Design the piece that joins a mower's flat blade rotor to its motor shaft. It turns at 3,000 rpm.

- Datum: the shaft's axis and the rotor's upper face; heights run up toward the motor.
- Shaft: 8 mm with a flat 3.5 mm from the axis. It ends 2.8 mm below the datum, where an M4 screw with a 12 mm washer secures the hub.
- Rotor: 3 mm thick, with a 12.2 mm centre hole and three holes for M4 × 8 screws on a 28 mm circle, put in from below.
- The motor's seal housing, 21 mm across, ends 12.9 mm above the datum.
- Torque: 0.33 N m at the peak.
- If one blade tip is lost, the rotor pulls sideways with about 98 N.
- The rotor must run true. Wet grass, occasional stones.
- Annual need: 20,000.

Running true at 3,000 rpm means that bore, spigot and rotor face must share one axis. The hub is therefore turned from 6061-T6 bar, with a reamed 8 mm bore.

A 12 mm spigot centres the rotor. It is 2.8 mm long, a little less than the rotor's thickness, and ends level with the shaft, so the 12 mm washer holds it there. The flange is 40 mm across, which seats the rotor well outside its 28 mm screw circle. It is 5 mm thick, and an M4 × 8 screw fills it with thread after passing the rotor.

Above the flange an 18 mm neck rises to 12 mm and stays 0.9 mm below the seal housing. With the spigot, the bore holds the shaft over 14.8 mm, which resists tilting when a tip is lost.

An M4 set screw presses on the shaft's flat. Its hole lies 8.2 mm up, just clear of the flange, and has 5 mm of thread in the neck.

The part in CadQuery (millimetres):

```python
"""Blade hub."""

import cadquery as cq

HUB_D = 40
HUB_T = 5
HUB_NECK = 18
HUB_L = 12
HUB_SPIGOT = (12, 2.8)
HUB_PCD = 28
SPINDLE_D, SET_SCREW_Z = 8, 8.2

spigot, drop = HUB_SPIGOT
hub = (
    cq.Workplane("XZ")
    .polyline([
        (0, -drop), (spigot / 2, -drop), (spigot / 2, 0), (HUB_D / 2, 0),
        (HUB_D / 2, HUB_T), (HUB_NECK / 2, HUB_T), (HUB_NECK / 2, HUB_L), (0, HUB_L),
    ])
    .close()
    .revolve(360, (0, 0), (0, 1))
    .faces(">Z").workplane(origin=(0, 0, HUB_L))
    .hole(SPINDLE_D)
    .faces(">Z").workplane(origin=(0, 0, HUB_L))
    .polarArray(HUB_PCD / 2, 60, 360, 3)
    .hole(4)
)
set_screw = cq.Workplane("YZ").center(0, SET_SCREW_Z).circle(2).extrude(HUB_NECK)

result = hub.cut(set_screw)
```
